Three cable bushings enter a gas tank side by side, each carrying 630 A AC. Your part is welded to the outside of the tank's 3 mm stainless wall. It keeps the wall flat under their seals, stops them turning when an M16 lug screw is tightened, and takes the clamping bolts.

Datum: middle bushing's axis, on the wall. Bushings sit at x −130, 0 and 130. Their flanges are Ø96 and 14.8 thick, with flats 90 apart above and below. One 6 mm clamp plate presses all three, with eight M8 × 20 bolts at x ±65 and ±170, y ±50.

At bursting pressure, gas pushes each bushing out with 1.1 kN. The tank steps forward 80 above the axis. A Ø36 collar is centred at x −85, y −92. Bay walls stand at x ±218.

Quantity: 300 a year.

Alternating current would heat a magnetic ring round each phase, so the plate is stainless 304, which also welds to the tank. It is laser-cut from 15 mm plate and ground to 14.6 mm. That is 0.2 less than the flanges, so the clamp plate bears on the bushings first and squeezes their seals before it can bottom here.

The outline is 380 × 132 mm. Its lower edge is at −66, 8 mm clear of the collar. The three openings are Ø97 with flats 90.5 apart. The half millimetre lets a bushing drop in, and the flats then hold it against the lug screw. Between openings 33 mm of metal remains, which stiffens the thin wall.

The eight holes are tapped M8 right through. A 20 mm bolt passes the 6 mm clamp plate and engages nearly 14 mm of thread, and its tip still stops 0.8 mm short of the tank wall.

CAD program (build123d, mm):

```python
"""Tee bushing seat."""

from build123d import *

BUSHING_PITCH = (110, 110, 130)
FLANGE_D = 96
FLANGE_FLATS = 90  # take the torque of the lug screw
BUSHING_SEAT_T = 14.6


def clamp_bolts(bay):
    pitch = BUSHING_PITCH[bay]
    return [(s * dx, dz) for s in (-1, 1) for dx in (pitch / 2, pitch + 40) for dz in (-50, 50)]


CUT = Mode.SUBTRACT


def circles(points, d, mode=CUT):
    with Locations(*points):
        Circle(d / 2, mode=mode)


def bushing_plate(bay, bore, hole, thickness):
    pitch = BUSHING_PITCH[bay]
    with BuildPart() as plate:  # stainless, so that no magnetic ring lies round a phase
        with BuildSketch():
            RectangleRounded(2 * pitch + 120, 132, 10)
            with GridLocations(pitch, 0, 3, 1):
                add(bore, mode=CUT)
            circles(clamp_bolts(bay), hole)
        extrude(amount=thickness)
    return plate.part


def two_flats(d, flats):
    with BuildSketch() as spigot:
        Circle(d / 2)
        Rectangle(2 * d, flats, mode=Mode.INTERSECT)
    return spigot.sketch


thickness = BUSHING_SEAT_T
bay = 2
thickness = thickness

result = bushing_plate(bay, two_flats(FLANGE_D + 1, FLANGE_FLATS + 0.5), 8, thickness)
```
